A robot backs into its dock and charges through two brass plates at its rear. This part holds the plates and keeps them apart from the painted steel body. Positions are from its middle.

- Cut-out in the steel skirt: 360.6 mm wide, 40 mm of height free.
- Steel bracket behind: M4 threads at 0 and ±170 mm on the middle line, and two windows of 106 × 26 mm at ±89 mm.
- Contact plates: 90 × 22 mm, centred at ±89 mm on the front face. Each has two M5 screws 60 mm apart, one of which carries the current to the back.
- Each screw runs in a brass sleeve, 10 mm across and cut to this part's thickness, with a 15 mm washer behind.
- 51.2 V, 50 A.
- -10 to 45 °C.
- Needed: 200 a year.

The panel is the insulator, so it has to be plastic. I take 4 mm acetal sheet and laser-cut it to 360 × 39.5 mm with 5 mm corners.

Plastic creeps under a screw, and a slack joint at 50 A gets hot. The four contact holes are therefore 10.6 mm, so the brass sleeves pass right through and the screws clamp metal on metal. The panel is only trapped between contact and washer. All four holes fall inside the bracket's windows, clear of the steel.

Acetal grows far more than steel. Over 30 degrees, a fixing 170 mm from the middle shifts by about 0.5 mm. The usual 4.5 mm hole for M4 allows 0.25 mm, so I make the three fixing holes 5.5 mm, which allow 0.75.

The ends are tighter. At 45 °C each grows about 0.4 mm into a 0.3 mm gap, so the panel may bow slightly. I accept that for a neat joint.

CAD program (FreeCAD, mm):

```python
"""Charge panel."""

import FreeCAD as App
import Part
from FreeCAD import Vector

SEAM = 0.3  # gap between pieces that can be set
PORT_W = 360
PORT_H = 39.5
PORT_R = 5
PORT_SCREWS = [(-170, 0), (0, 0), (170, 0)]
PORT_WINDOW = (106, 26, 89)
CONTACT_PITCH = 60
CHARGE_PANEL_T = 4
CONTACT_SLEEVE = (5.3, 10, CHARGE_PANEL_T)


def holes(points, diameter):
    return [Part.makeCylinder(diameter / 2, CHARGE_PANEL_T + 2, Vector(x, y, -1)) for x, y in points]


CONTACT_SCREWS = [(side * PORT_WINDOW[2] + way * CONTACT_PITCH / 2, 0) for side in (-1, 1) for way in (-1, 1)]

panel = Part.makeBox(PORT_W, PORT_H, CHARGE_PANEL_T, Vector(-PORT_W / 2, -PORT_H / 2, 0))
upright = [e for e in panel.Edges if e.BoundBox.ZLength > CHARGE_PANEL_T / 2]
panel = panel.makeFillet(PORT_R, upright)
panel = panel.cut(holes(PORT_SCREWS, 5.5) + holes(CONTACT_SCREWS, CONTACT_SLEEVE[1] + 2 * SEAM))

result = panel
Part.show(result)
```
